An arm hangs from a carriage on four 16 mm rods, and this part is the upper of their two guides. From the lift's axis, the rods stand 20 mm towards and away from the carriage and 50 mm to either side. Each needs a ball bushing 28 mm in diameter and 37 mm long. A cylinder barrel of 55 mm rises along the axis; it is lowered in from above, with its air port standing out away from the carriage. The carriage's flat face is 38 mm from the axis, with holes for four M6 screws at 44 mm across and 24 mm in height, their middle 54.5 mm above the lower guide's top. Two gusset plates, screwed to the lower guide's ends, stand 144 mm apart and rise 69 mm above its top. Above the lower guide's top, an air port takes the first 26 mm, and the rods' stop washers come down to 79 mm. Side loads on the arm put up to 2 kN on this guide, parallel to the carriage's face. Forty a year.

The four bushing seats must stand parallel and at the right spacing, so they are milled in one set-up from 6061-T6, which also keeps the carriage light. The block is 76 × 142 × 45 mm. Its height fits between air port and washers and holds the 37 mm bushings, each on an 8 mm shoulder with a 20 mm hole for the rod.

The barrel passes through a 57 mm slot, open on the side away from the carriage, so the air port can pass as the cylinder is lowered in. The slot leaves 9.5 mm of metal at the back and 7.5 mm beside each seat.

Four M6 threads in the back take the carriage's screws. Their clearance holes leave 0.3 mm each way for lining the block up on the rods before it is tightened. A block that filled the whole 144 mm between the gusset plates couldn't shift sideways, so this one is 142 mm long, which leaves 1 mm free at each end.

The model, in build123d:

```python
"""Upper guide block. It gives each rod a second bushing, so that a side load on the arm is taken as a couple. It is lined up on the rods before its screws are tightened. The origin is on the lift's axis at the block's underside, 32 mm above the lower guide's top, and x points to the carriage."""

from build123d import *

PZ = (0, 0, 1)
NX = (-1, 0, 0)
NZ = (0, 0, -1)
COARSE = {3: 0.5, 4: 0.7, 5: 0.8, 6: 1, 8: 1.25, 10: 1.5, 12: 1.75, 16: 2, 24: 3}  # ISO 261 pitches
LEAD_IN = 0.5
PICK_X = 1180
MAST_X = 1280
RAIL_HEIGHT = 27
CARRIAGE = (12, 204)
BLOCK_HEIGHT = 23
CARRIAGE_X = MAST_X - RAIL_HEIGHT - BLOCK_HEIGHT - CARRIAGE[0]
GUIDE_BLOCK = (2 * (CARRIAGE_X - PICK_X), 142, 45)  # 1 mm short of the gusset plate at each end, so that it can be lined up
GUIDE_SCREWS = (44, 24)
ROD_GRID, ROD_D, LIFT_BUSH = (40, 100), 16, (28, 37)  # LM16UU
LIFT_SEAT = LIFT_BUSH[0] + 0.04
LIFT_BARREL = (55, 570)
CUT = Mode.SUBTRACT


def on(x, y, z, way=PZ):
    """A place whose z axis points along way."""
    return Location(Plane((x, y, z), z_dir=way))


def both(size):
    return (-size / 2, size / 2)


def grid(a, b):
    return [(u, v) for u in both(a) for v in both(b)]


def block(x, y, z, mode=Mode.ADD):
    """A box between the limits x, y and z."""
    with Locations(tuple(sum(limits) / 2 for limits in (x, y, z))):
        Box(*(abs(b - a) for a, b in (x, y, z)), mode=mode)


def pegs(points, way, d, length, mode=Mode.ADD):
    with Locations(*[on(*point, way) for point in points]):
        Cylinder(d / 2, length, align=(Align.CENTER, Align.CENTER, Align.MIN), mode=mode)


def holes(points, way, d, depth):
    pegs(points, way, d, depth, CUT)


def blind_taps(points, way, d, depth):
    """Tapped holes, with the core drill three pitches deeper and its point."""
    core, deep = round(d - COARSE[d], 1), depth + 3 * COARSE[d]
    holes(points, way, d, depth)
    holes(points, way, core, deep)
    with Locations(*[on(*point, way) * Pos(0, 0, deep) for point in points]):
        Cone(core / 2, 0, 0.3 * core, align=(Align.CENTER, Align.CENTER, Align.MIN), mode=CUT)


def raise_to(sketch, plane, limits, mode=Mode.ADD):
    """Extrudes a sketch between two limits along the plane's normal."""
    extrude(plane.offset(min(limits)) * sketch, abs(limits[1] - limits[0]), dir=plane.z_dir, mode=mode)


def rounded(u, v, radius):
    """A rectangle between the limits u and v, with round corners."""
    with BuildSketch(mode=Mode.PRIVATE) as shape:
        with Locations((sum(u) / 2, sum(v) / 2)):
            RectangleRounded(abs(u[1] - u[0]), abs(v[1] - v[0]), radius)
    return shape.sketch


def bushing_block(piece):
    w, length, h = GUIDE_BLOCK
    block(both(w), both(length), (0, h))
    rods = [(x, y, h) for x, y in grid(*ROD_GRID)]
    holes(rods, NZ, LIFT_SEAT, LIFT_BUSH[1])
    chamfer(piece.edges().filter_by(GeomType.CIRCLE).group_by(Axis.Z)[-1], LEAD_IN)
    holes(rods, NZ, ROD_D + 4, h)
    blind_taps([(w / 2, y, h / 2 + z) for y, z in grid(*GUIDE_SCREWS)], NX, 6, 11)


BARREL_WAY = LIFT_BARREL[0] + 2

w, _, h = GUIDE_BLOCK
with BuildPart() as piece:
    bushing_block(piece)
    raise_to(rounded((-w, BARREL_WAY / 2), both(BARREL_WAY), BARREL_WAY / 2 - 0.5), Plane.XY, (0, h), CUT)

result = piece.part
```
